A pool robot's battery, boards and motors sit in a sealed box. This part closes it and carries the pump.

Origin: pump axis on the box's sealing face; x forward, z up, mm.
- Box: x -29 to 117, y ±88.5, corners 12, walls 3.5, flange 13 wide. A silicone cord in the flange stands 0.7 proud.
- 3.5 mm screws at (-36.5, ±18), (-36.5, ±54), (-30.8, ±90.3), (15, ±96), (61, ±96), (118.8, ±90.3), (124.5, ±46), (124.5, 0).
- Pump motor, 45 diameter, passes through. Its 68 mm flange seats at z 5 on a 58 x 2 O-ring, with four M3 screws from below on a 52 circle, at 45 degrees.
- Pump duct: three 3.5 mm screws on an 86 circle at 0, 120 and 240 degrees, seats at z 34.
- Two 16 mm sockets at (16, ±58), O-rings 18 x 1.5.
- Outside pressure 0.34 bar.
- 20,000 a year.

Water presses on this plate with 0.034 N/mm² x 146 x 177 mm = 880 N. That helps the seal but bends the plate. Flat PC-ABS 3.5 mm thick would sag by about 0.062 x 0.034 x 146⁴ / (2,300 x 3.5³), nearly 10 mm. That formula holds only for sags up to half the thickness; beyond that the plate also stretches, which would stop it at roughly 5 mm, still too much. A grid of ribs, 8 mm high and 2 mm thick, stiffens it. They stand on the wet side, which leaves the height in the box to the leads.

Injection moulding forms the ribs, the pump's raised seat and the three duct posts in one shot. The posts are 7.8 mm at the foot and cored from both ends, so they don't sink.

The grooves for the O-rings are three quarters of the cord deep, which squeezes each ring by a quarter. The rim is flat where it meets the silicone cord.

Inside that, a low lip drops 2.5 mm into the box with 0.3 mm of play and centres the cover before the screws go in.

The model, in build123d:

```python
"""Box cover. The origin is the robot's, on the floor under the drive axle; the brief's datum lies at x -128, z 132."""

import math
from build123d import *

CUT = Mode.SUBTRACT
SIDES = (-1, 1)  # right (near) and left
DRAFT = 1
PIN_DRAFT = 0.6  # of core pins and bores
PILOT = {2.9: 2.4, 3.5: 2.9, 4.2: 3.5}  # mouths of the cored holes for thread-forming screws
CLEAR = {2: 2.3, 2.9: 3.3, 3: 3.4, 3.5: 3.9, 4: 4.4, 4.2: 4.6}
PUMP_X = -128


def polar(centre, radius, angle):
    return centre[0] + radius * math.cos(math.radians(angle)), centre[1] + radius * math.sin(math.radians(angle))


BOX = (-157, -11, 88.5, 12)
BOX_Z = (43, 132)
BOX_WALL = 3.5
FLANGE_W = 13
BOX_SCREWS = [(x, s * y, s * turn) for s in SIDES for x, y, turn in ((-164.5, 18, 180), (-164.5, 54, 180), (-158.8, 90.3, 135), (-113, 96, 90), (-67, 96, 90), (-9.2, 90.3, 45), (-3.5, 46, 0))] + [(-3.5, 0, 0)]  # x, y and the way out
PUMP_MOTOR = (45, 42)
CAP_SCREW_R = 26
PUMP_Z = 137
PUMP_FLANGE_R = 34
PUMP_RING = (58, 2)
BULKHEADS = [(-112, s * 58) for s in SIDES]
BULKHEAD_D = 16
BULKHEAD_RING = (18, 1.5)
DUCT_Z = (166, 200)
DUCT_SCREW_R = 43
DUCT_SCREW_ANGLES = (0, 120, 240)


def slope(angle):
    return math.tan(math.radians(angle))


def outline(corners, inset=0.0):
    """A closed wire through corners (x, y) or (x, y, radius), moved inward by inset."""
    points = [Vector(*c[:2]) for c in corners]
    sense = math.copysign(1, sum(a.cross(b).Z for a, b in zip(points, points[1:] + points[:1])))
    ends = []
    for k, corner in enumerate(corners):
        come, go = (points[k] - points[k - 1]).normalized(), (points[(k + 1) % len(points)] - points[k]).normalized()
        turn = math.atan2(come.cross(go).Z, come.dot(go))
        left = Vector(0, 0, 1).cross(come + go).normalized()
        tip = points[k] + left * (sense * inset / math.cos(turn / 2))
        radius = max(corner[2] - inset * sense * math.copysign(1, turn), 0.3) if len(corner) > 2 else 0
        run = radius * math.tan(abs(turn) / 2)
        ends.append((tip - come * run, tip + left * math.copysign(radius / math.cos(turn / 2) - radius, turn), tip + go * run, radius))
    edges = []
    for k, (start, middle, end, radius) in enumerate(ends):
        edges.append(Edge.make_line(ends[k - 1][2], start))
        if radius:
            edges.append(Edge.make_three_point_arc(start, middle, end))
    return Wire(edges)


def stack(corners, *levels, plane=Plane.XY):
    """A solid ruled through one outline at several levels (height, inset)."""
    return Solid.make_loft([plane * Pos(0, 0, z) * outline(corners, inset) for z, inset in levels], ruled=True)


def prism(corners, start, end, draft=DRAFT, inset=0.0, plane=Plane.XY):
    """The outline at the height start, drawn to the height end and narrowing by draft."""
    return stack(corners, (start, inset), (end, inset + abs(end - start) * slope(draft)), plane=plane)


def rectangle(x0, x1, y0, y1, radius=0):
    return [(x, y, radius) if radius else (x, y) for x, y in ((x0, y0), (x1, y0), (x1, y1), (x0, y1))]


def plan(x0, x1, half, radius=0):
    """A rectangle that is symmetric about the middle plane."""
    return rectangle(x0, x1, -half, half, radius)


def turned(*corners):
    """A section (radius, z) turned about z."""
    return Solid.revolve(Plane.XZ * Face(outline(corners)), 360, Axis.Z)


def peg(at, d, start, end, draft=DRAFT, plane=Plane.XY):
    """A round boss or hole: diameter d at the height start, narrowing by draft toward the height end."""
    base = Plane(plane.from_local_coords((*at, start)), plane.x_dir, plane.z_dir * math.copysign(1, end - start))
    length = abs(end - start)
    return Solid.make_cone(d / 2, d / 2 - length * slope(draft), length, base) if draft else Solid.make_cylinder(d / 2, length, base)


def pilot(at, screw, start, end, plane=Plane.XY):
    """The cored hole for a thread-forming screw, which enters at the height start."""
    return peg(at, PILOT[screw], start, end, PIN_DRAFT, plane)


SEAL_CAP_SCREWS = [polar((0, 0), CAP_SCREW_R, 45 + 90 * k) for k in range(4)]
DUCT_SCREWS = [polar((PUMP_X, 0), DUCT_SCREW_R, a) for a in DUCT_SCREW_ANGLES]


def ring_groove(at, ring, face):
    """For an O-ring (bore, cord) that is squeezed by a quarter against a flat face."""
    (bore, cord), floor = ring, face - 0.75 * ring[1]
    return turned((bore / 2, floor), (bore / 2 + 1.4 * cord, floor), (bore / 2 + 1.4 * cord, face), (bore / 2, face)).moved(Pos(*at))


low, pump = BOX_Z[1], (PUMP_X, 0)
top = low + BOX_WALL
with BuildPart() as cover:
    add(prism(plan(*BOX), low, top, inset=-FLANGE_W))
    add(prism(plan(*BOX), low + 1, low - 2.5, inset=BOX_WALL + 0.3) - prism(plan(*BOX), low - 3, low + 1, inset=BOX_WALL + 2))  # lip that centres it
    ribs = [rectangle(start, BOX[1] - 4, y - 1, y + 1) for start, y in ((PUMP_X + PUMP_FLANGE_R + 0.6, 0), (-147.5, -38), (-147.5, 38), (-150, -78), (-150, 78))] + [plan(x - 1, x + 1, 84) for x in (-79, -48)]
    add([prism(rib, top - 1, top + 8) for rib in ribs] + [peg(pump, 2 * PUMP_FLANGE_R + 2, top - 1, PUMP_Z)] + [peg(at, 7.8, top - 1, DUCT_Z[0], 0.6) for at in DUCT_SCREWS])
    holes = [peg(at[:2], CLEAR[3.5], low, top, 0) for at in BOX_SCREWS] + [hole for at in BULKHEADS for hole in (peg(at, BULKHEAD_D + 0.2, low, top, 0), ring_groove(at, BULKHEAD_RING, top))]
    holes += [hole for at in DUCT_SCREWS for hole in (pilot(at, 3.5, DUCT_Z[0], DUCT_Z[0] - 12), peg(at, 3.4, low, DUCT_Z[0] - 15, PIN_DRAFT))]
    holes += [peg(pump, PUMP_MOTOR[0] + 0.4, low, PUMP_Z, PIN_DRAFT), ring_groove(pump, PUMP_RING, PUMP_Z), *[peg((PUMP_X + x, y), CLEAR[3], low, PUMP_Z, 0) for x, y in SEAL_CAP_SCREWS]]
    add(holes, mode=CUT)

result = cover.part
```
